On the rear end of a twelve-tooth motor core, the coils need insulation, a shape to turn round, and anchors for their wire ends. The core has a 31 mm bore, 4.4 mm teeth with 0.25 mm of lining on each flank and tips whose flat backs lie 16.5 mm from the axis, slots with 2 mm mouths and a flat floor 24.85 mm from the axis, and four 1.4 mm holes at radius 25.8, in line with the teeth at 0, 90, 180 and 270 degrees. Each coil, wound under tension, spans radius 16.8 to 24.5, and its end turns rise 7 mm above the core. Its ends go to two 1 mm pins, 10 mm long, at radius 25.5 and 10 degrees either side of the tooth. A ring board, 53.6 mm outside and 1.6 thick, sits on the pins clear of the turns, with 1.9 mm notches in its rim at 0, 90 and 180 degrees. Everything must fit a 54.4 mm bore and stand about 115 C. 20,000 a year.

One moulding does all three jobs. PA6-GF30 stays stiff at 115 C under the wire's pull, and everything stands along the axis, so a plain two-part die with 1 degree of draft releases it.

The base is a 0.8 mm plate with the core's slot shape. Over each tooth lies a half-round saddle of 2.45 mm radius, which equals half the tooth plus its lining, so the wire turns without a sharp edge. A 5 mm fence toward the bore and a 5.5 mm ring outside keep the turns in place.

The ring thickens to a boss at each pin. The 0.92 mm holes grip the 1 mm pins over 3.6 mm of depth.

Four standoffs hold the board 9 mm above the core, about 2 mm clear of the highest turn. Lugs 1.6 mm wide on three of them enter the board's notches and clock it before it meets the 24 pins. Four tapered pegs, 2 mm long, locate the part on the core.

CAD program (FreeCAD, mm):

```python
"""Rear insulator."""

import math
import FreeCAD as App
import Part
from FreeCAD import Vector

SLOTS = 12
STATOR_BORE = 31
TOOTH_W, TIP_BACK, SLOT_FLOOR, SLOT_MOUTH, SLOT_R = 4.4, 16.5, 24.85, 2, 0.5
STACK_PIN_R = 25.8
PEG_D = 1.3
PEG_L = 2
LINER_T = 0.25
REAR_INSULATOR_OD = 53.6
INSULATOR_ID = 31.4
INSULATOR_T = 0.8
FENCE_H = 5
FENCE_T = 0.9
FENCE_W = 6
RING_ID = 50.4
REAR_RING_H = 5.5
STANDOFF_H, STANDOFF_W = 9, 3  # the connection board stands 2 clear of the highest end turn
LUG_W, LUG_H, LUG_ANGLES = 1.6, 3.2, (0, 90, 180)  # clock the board before it meets the pins
PIN_L = 10
PIN_POINT = 0.3
PIN_HOLE = 0.92
PIN_BOSS_D = 2.3
PIN_R, PIN_ANGLE = 25.5, 10  # one to each side of a tooth
MOULD_DRAFT = 1
SADDLE_R = TOOTH_W / 2 + LINER_T
BOARD_T, LEG_OUT = 1.6, 1  # the pins stand so far out of the board, plus their points
PIN_FLOOR = STANDOFF_H + BOARD_T + LEG_OUT + PIN_POINT - PIN_L  # the pins' feet, above the core's end face at z = 0


def polar(radius, angle):
    return radius * math.cos(math.radians(angle)), radius * math.sin(math.radians(angle))


def turned(point, angle):
    c, s = polar(1, angle)
    return point[0] * c - point[1] * s, point[0] * s + point[1] * c


def lean(height, draft):
    return height * math.tan(math.radians(draft))


def rounded(points):
    """A face through corners (x, y) or (x, y, radius)."""
    edges, ends = [], []
    for i, (x, y, *radius) in enumerate(points):
        corner = Vector(x, y, 0)
        if not radius:
            ends.append((corner, corner))
            continue
        r = radius[0]
        before, after = points[i - 1], points[(i + 1) % len(points)]
        a = (Vector(before[0], before[1], 0) - corner).normalize()
        b = (Vector(after[0], after[1], 0) - corner).normalize()
        half = a.getAngle(b) / 2
        start = corner + a * (r / math.tan(half))
        end = corner + b * (r / math.tan(half))
        middle = corner + (a + b).normalize() * (r / math.sin(half) - r)
        edges.append(Part.Arc(start, middle, end).toShape())
        ends.append((start, end))
    for i in range(len(ends)):
        edges.append(Part.LineSegment(ends[i - 1][1], ends[i][0]).toShape())
    return Part.Face(Part.Wire(Part.sortEdges(edges)[0]))


def around(shape, angles):
    """Copies of a shape, turned about the axis."""
    return [shape.rotated(Vector(0, 0, 0), Vector(0, 0, 1), angle) for angle in angles]


def drafted(x, z, length, width, height):
    """A block centred on (x, 0) that stands on z, with draft on its four sides."""
    inset = lean(height, MOULD_DRAFT)
    x1, x2, y = x - length / 2, x + length / 2, width / 2
    block = Part.makeWedge(x1, z, -y, -y + inset, x1 + inset, x2, z + height, y, y - inset, x2 - inset)
    return block.rotated(Vector(0, 0, 0), Vector(1, 0, 0), 90)


STACK_PINS = [polar(STACK_PIN_R, 90 * k) for k in range(4)]
TOOTH_ANGLES = [360 / SLOTS * k for k in range(SLOTS)]
SLOT_ANGLES = [angle + 180 / SLOTS for angle in TOOTH_ANGLES]
COIL_PINS = [side * PIN_ANGLE for side in (-1, 1)]  # start and finish of the coil whose tooth lies along x
PINS = [angle + pin for angle in TOOTH_ANGLES for pin in COIL_PINS]


def slot_side():
    """Corners of the side of a slot that lies along x, from the mouth to the floor."""
    half = 180 / SLOTS
    c, s = polar(1, half)
    flank = TOOTH_W / 2
    mouth = (TIP_BACK * s - SLOT_MOUTH / 2) / c
    floor = (SLOT_FLOOR - flank * s) / c
    return [turned((TIP_BACK, mouth), -half), (*turned((TIP_BACK, flank), -half), SLOT_R), (*turned((floor, flank), -half), SLOT_R)]


def both_sides(side):
    return side + [(p[0], -p[1], *p[2:]) for p in reversed(side)]


SLOT_CORNERS = both_sides([(STATOR_BORE / 2 - 1, -SLOT_MOUTH / 2), *slot_side()])


def insulator(outer_d, ring_h):
    """A plate of the lamination's shape, with a saddle and a fence on each tooth, a ring round the coils and four pegs."""
    ring_r = RING_ID / 2
    base = Vector(0, 0, INSULATOR_T)

    # the seam of the bore lies in a slot
    bore = Part.makeCylinder(INSULATOR_ID / 2, INSULATOR_T)
    slot = rounded(SLOT_CORNERS).extrude(base)
    plate = Part.makeCylinder(outer_d / 2, INSULATOR_T)
    plate = plate.cut(around(bore, SLOT_ANGLES[:1]) + around(slot, SLOT_ANGLES))

    # the seam of the ring lies in a pin boss
    slope = lean(ring_h, MOULD_DRAFT)
    ring = Part.makeCone(outer_d / 2, outer_d / 2 - slope, ring_h - INSULATOR_T, base)
    ring = ring.cut(Part.makeCone(ring_r, ring_r + slope, ring_h - INSULATOR_T, base))
    ring = ring.rotated(Vector(0, 0, 0), Vector(0, 0, 1), PIN_ANGLE)

    fence_t = FENCE_T + lean(2 * FENCE_H, MOULD_DRAFT)
    fence = drafted(INSULATOR_ID / 2 + fence_t / 2, INSULATOR_T, fence_t, FENCE_W, FENCE_H - INSULATOR_T)

    x = INSULATOR_ID / 2 + FENCE_T / 2
    left, right = Vector(x, -SADDLE_R, INSULATOR_T), Vector(x, SADDLE_R, INSULATOR_T)
    arch = Part.Arc(left, Vector(x, 0, INSULATOR_T + SADDLE_R), right).toShape()
    foot = Part.LineSegment(right, left).toShape()
    saddle = Part.Face(Part.Wire([arch, foot])).extrude(Vector(ring_r - INSULATOR_ID / 2, 0, 0))
    tooth = fence.fuse(saddle).removeSplitter()

    pegs = [Part.makeCone(PEG_D / 2 - 0.15, PEG_D / 2, PEG_L, Vector(x, y, -PEG_L)) for x, y in STACK_PINS]
    return plate.fuse([ring] + around(tooth, TOOTH_ANGLES) + pegs)


outer = REAR_INSULATOR_OD / 2
ring_middle = (RING_ID / 2 + outer) / 2
part = insulator(REAR_INSULATOR_OD, REAR_RING_H)

# a boss for each terminal pin
boss_h = REAR_RING_H - INSULATOR_T
boss = Part.makeCone(PIN_BOSS_D / 2, PIN_BOSS_D / 2 - lean(boss_h, MOULD_DRAFT), boss_h, Vector(PIN_R, 0, INSULATOR_T))
part = part.fuse(around(boss, PINS))
hole = Part.makeCylinder(PIN_HOLE / 2, REAR_RING_H - PIN_FLOOR, Vector(PIN_R, 0, PIN_FLOOR))
part = part.cut(around(hole, PINS))

# four standoffs carry the connection board
standoff = drafted(ring_middle, REAR_RING_H, outer - RING_ID / 2 - 0.3, STANDOFF_W, STANDOFF_H - REAR_RING_H)
# lugs in its notches
lug = drafted(ring_middle, STANDOFF_H, FENCE_T + 0.1, LUG_W, LUG_H)
part = part.fuse(around(standoff, (0, 90, 180, 270)) + around(lug, LUG_ANGLES))

result = part.removeSplitter()
Part.show(result)
```
